A vertical air slide needs an extra stop that lands on a block behind it. This bracket sits on the slide's 12 mm thick top plate and holds an M8×1 stop screw and an M14×1 damper out over that block. Measure backwards from the plate's rear edge, and left or right from the centreline. The landing area starts 2 mm behind the edge and is 38 mm wide.

On the plate, ahead of the edge, stand a damper nut (17 mm hexagon, 10.5 forward, 21.5 right) and a stop with a 12 mm hexagon holder (25 forward, 4 left). Another such holder rises past the plate at 6 forward, 15.5 left, and must pass freely. The screw pushes up with 475 N, the damper with about 560 N on average. The stop mustn't shift sideways. Build quantity is 300 a year.

The foot has to fit between three hexagons, so it narrows from 38 mm at the back to a 10 mm tip, which passes the damper nut by over 1 mm. A round relief of 7.5 mm radius lets the rising holder through.

Behind the plate's edge the bracket becomes an arm 11 mm thick, threaded right through for the stop and the damper side by side. With 560 N acting 9.5 mm from the edge, bending there is about 10 MPa, so 6061 is ample. It is milled from plate and black anodised.

One countersunk M6 screw holds the foot, 6 mm from the edge. The load tries to lever the foot up about its tip: 560 × 25.5/10 = 1.4 kN at the screw, well under the roughly 10 kN that 12 Nm gives. A 3 mm dowel in the foot stops the bracket turning about that one screw.

The part in CadQuery (millimetres):

```python
"""Stop bracket. x runs backwards from 1 mm behind the plate's rear edge, y to the right from the centreline, z up from the plate's top."""

import cadquery as cq

CLEAR = {4: 4.5, 5: 5.5, 6: 6.5, 8: 9, 12: 13}
SUNK_HEAD = {4: 8.96, 6: 13.44, 12: 26.88}  # ISO 10642
MOUTH = 0.3  # chamfer at a tapped or reamed hole
EDGE = 0.4  # broken edges
CORNER = 0.5  # upright corners of plates
WIDTH = 60  # of the slide
UP_STOP = (-7, -15.5)
THIRD_DAMPER, THIRD_STOP = (8.5, -7.5), (8, 9)  # in the bracket; the damper's nut passes the up stop's holder by 0.7, corner to corner
DOWEL_D = 3
V_PLATE_X = (-68, -1)
BRACKET_H, BRACKET_ARM_T, BRACKET_RELIEF_R = 21, 11, 7.5
BRACKET_X, BRACKET_TIP_Y, BRACKET_Y = (-17, 6, 17.5), 5, 19  # tip, widest place, end
BRACKET_SCREW = (-7, 1)
BRACKET_DOWEL = (-4.5, 8)
DOWEL_HOLE_L = 5.5
STOP_M8 = (8, 42, 10, 5)
DAMPER_D = 14

half = list(zip(BRACKET_X, (BRACKET_TIP_Y, BRACKET_Y, BRACKET_Y)))

# passes the sensor holder of the body's stop
relief = (
    cq.Workplane(cq.Plane(origin=(*UP_STOP, 0), xDir=(0, -1, 0), normal=(0, 0, 1)))
    .circle(BRACKET_RELIEF_R)
    .extrude(BRACKET_H)
)

arm_space = cq.Workplane("XY", origin=(V_PLATE_X[1], 0, 0)).box(
    WIDTH, WIDTH, BRACKET_H - BRACKET_ARM_T, centered=(False, True, False)
)

bracket = (
    cq.Workplane("XY")
    .polyline([(x, -y) for x, y in half] + half[::-1])
    .close()
    .extrude(BRACKET_H)
    .cut(relief)
    .edges("|Z")
    .fillet(CORNER)
    .faces(">Z")
    .chamfer(EDGE)
    .cut(arm_space)
)

for place, d, mouth_d in (
    (BRACKET_SCREW, CLEAR[6], SUNK_HEAD[6]),
    (THIRD_DAMPER, DAMPER_D, DAMPER_D + 2 * MOUTH),
    (THIRD_STOP, STOP_M8[0], STOP_M8[0] + 2 * MOUTH),
):
    bracket = (
        bracket.faces(">Z")
        .workplane(origin=(0, 0, BRACKET_H))
        .pushPoints([place])
        .cskHole(d, mouth_d, 90)
    )

bracket = (
    bracket.faces("<Z")
    .workplane(origin=(*BRACKET_DOWEL, 0))
    .cskHole(DOWEL_D, DOWEL_D + 2 * MOUTH, 90, depth=DOWEL_HOLE_L)
    .faces("<Z")
    .workplane(origin=(*BRACKET_DOWEL, 0))
    .hole(DOWEL_D - 0.1, DOWEL_HOLE_L + 0.6)
)

result = bracket
```
